- Steadies a drone's battery socket where it comes up through the deck, so that a hand rocking the plug doesn't strain the socket's stand below.
- Datum: socket centre at the deck's top face, x to the side, y aft.
- The socket is 21.6 x 10.4 mm with two cut corners. It is fixed to the plate below, and its mating face stands 12 mm above the deck.
- The deck is 2 mm thick, with a 23.6 x 12.4 mm window round the socket. It is lowered over the socket at assembly and lifted for service, with this part attached.
- M3 button heads stand on the deck at (22, -12.5) and (-28, -8.5).
- Fastenings may come through the deck from below.
- 40 pieces a year, in damp, dusty air.

The part must find the socket blind as the deck comes down, then hold it sideways. I make it a collar of 49 x 14.5 mm, 12 mm high, so that its top is flush with the mating face and the plug can seat fully.

The opening copies the socket's keyed outline with 0.3 mm of play all round. Its lowest 1.5 mm flares by another 0.6 mm to guide the socket in.

Two M3 screws come up from under the deck, 18.5 mm to each side. Their threaded inserts sit in the top face, above a shoulder, so tightening pulls them into the nylon and not out of it. A sloping rib in front widens the foot by 3 mm, between the two screw heads.

The keyed opening and the small number suit sintered PA12, which also insulates.

CAD program (build123d, mm):

```python
"""Plug holder. A collar that comes down over the socket with the deck, and braces it."""

from build123d import *

M3_CLEAR = 3.4
INSERT_HOLE = 4
XT90_SIZE = (21.6, 10.4)
HOLDER_SIZE = (49, 14.5, 12)
HOLDER_SCREWS = (-18.5, 18.5)
HOLDER_PLAY = 0.3


def outline(corners, radius=0, plane=Plane.XY):
    with BuildSketch(plane) as sketch:
        Polygon(*corners, align=None)
        if radius:
            fillet(sketch.vertices(), radius)
    return sketch.sketch


def xt_outline(size, grow=0):
    """The section of an XT plug, keyed by two cut corners."""
    a, b = size[0] / 2 + grow, size[1] / 2 + grow
    cut = size[1] / 4
    return outline([(-a, -b), (a - cut, -b), (a, cut - b), (a, b - cut), (a - cut, b), (-a, b)], 0.6)


long, wide, high = HOLDER_SIZE
with BuildPart() as holder:
    with BuildSketch():
        RectangleRounded(long, wide, 3)
    extrude(amount=high)
    chamfer(holder.edges().group_by(Axis.Z)[-1], 0.6)
    extrude(outline([(-wide / 2 - 3, 0), (1 - wide / 2, 0), (1 - wide / 2, high - 1), (-wide / 2, high - 1)], plane=Plane.YZ), 6.5, both=True)
    extrude(xt_outline(XT90_SIZE, HOLDER_PLAY), high, mode=Mode.SUBTRACT)
    loft([xt_outline(XT90_SIZE, HOLDER_PLAY + 0.6), Pos(0, 0, 1.5) * xt_outline(XT90_SIZE, HOLDER_PLAY)], mode=Mode.SUBTRACT)
    with Locations(*[(x, 0, high) for x in HOLDER_SCREWS]):
        CounterBoreHole(M3_CLEAR / 2, INSERT_HOLE / 2, 4.5)

result = holder.part
```
